Each wheel of a toy car has its own short axle, which turns with the wheel in a plastic carrier.

Positions along the axle in mm, from the inner face of the carrier's inner support, outward:

- Inner support: a round eye of 2.25 bore, from 0 to 1.8. The axle is put in from this side and must not pull through; leave 0.25 of play.
- Outer support: an upright slot 2.25 wide, ending at 17.45.
- Wheel hub: PP, bore 1.97, from 17.7 to a shoulder at 24.75. The axle is pressed in to the shoulder and must not work loose.
- A leaf spring rubs on the axle from below between 11.9 and 14.4, with 2.1 N.
- Worst load: 25 N upward at 23.7, where the tyre stands.
- Speed about 260 rpm, indoors, lightly greased.

Yearly need: 20,000.

A headed pin with a knurled tip answers every point. Cold heading makes it from C10C wire without waste, and the head stops it at the inner eye. Nickel plating keeps it clean against the spring.

The shank is 2 mm, which leaves 0.25 mm in the eye, enough for it to rock. Length under the head is 25 mm: 24.75 to the hub's shoulder plus 0.25 of play.

The worst load bends it where it leaves the outer support, 6.25 mm from the tyre's plane: 25 × 6.25 / 0.785 = 200 MPa. The knurl's core, 1.9 mm across, begins 5.45 mm from that plane and bears about as much, even without the hub's help: 25 × 5.45 / 0.673 = 202 MPa. Drawn wire of this steel bears that without a set.

The head is 4 mm across and 1.2 mm high, with a rounded edge. The tip has a 0.3 mm chamfer to enter the hub, and is knurled so that it bites into the PP. A plain tip would hold by only 0.03 mm in the 1.97 bore, which is too little to keep it from working loose. The knurl, 30 grooves rolled along the shank, is 6.5 mm long from the tip and 2.1 mm across its crests, 0.13 mm more than the bore: these pass through the 2.25 eye, and begin at 18.25, inside the hub and clear of the outer support.

The part in FreeCAD (millimetres):

```python
"""Axle. The head stands on z = 0, which lies 0.25 inward of the inner support's inner face; the shank points down, so that outward is -z.
The tip is knurled, and is pressed into the wheel."""

import FreeCAD as App
import Part
from FreeCAD import Vector

AXLE_D, AXLE_L, AXLE_HEAD_D, AXLE_HEAD_H = 2, 25, 4, 1.2
AXLE_HEAD_R, AXLE_POINT = 0.4, 0.3
KNURL_L, KNURL_D, KNURL_DEPTH, KNURL_GROOVES = 6.5, 2.1, 0.1, 30  # KNURL_D is across the crests

Z = Vector(0, 0, 1)

head = Part.makeCylinder(AXLE_HEAD_D / 2, AXLE_HEAD_H)
head = head.makeFillet(AXLE_HEAD_R, [e for e in head.Edges if e.CenterOfMass.z > AXLE_HEAD_H - 0.01])
shank = Part.makeCylinder(AXLE_D / 2, AXLE_L - KNURL_L, Vector(0, 0, KNURL_L - AXLE_L))
knurl = Part.makeCylinder(KNURL_D / 2, KNURL_L, Vector(0, 0, -AXLE_L))
knurl = knurl.makeChamfer(AXLE_POINT, [e for e in knurl.Edges if e.CenterOfMass.z < -AXLE_L + 0.01])
axle = head.multiFuse([shank, knurl]).removeSplitter()
axle.rotate(Vector(0, 0, 0), Z, 180 / KNURL_GROOVES)  # puts the seam in a groove, not on a crest

# the knurl's grooves, of 90 degrees
r = KNURL_D / 2
groove = Part.Face(Part.makePolygon([
    Vector(r - KNURL_DEPTH, 0, -AXLE_L),
    Vector(r, -KNURL_DEPTH, -AXLE_L),
    Vector(r + KNURL_DEPTH, 0, -AXLE_L),
    Vector(r, KNURL_DEPTH, -AXLE_L),
    Vector(r - KNURL_DEPTH, 0, -AXLE_L),
])).extrude(Vector(0, 0, KNURL_L))
grooves = [groove.rotated(Vector(0, 0, 0), Z, (i + 0.5) * 360 / KNURL_GROOVES) for i in range(KNURL_GROOVES)]

result = axle.cut(grooves)
Part.show(result)
```
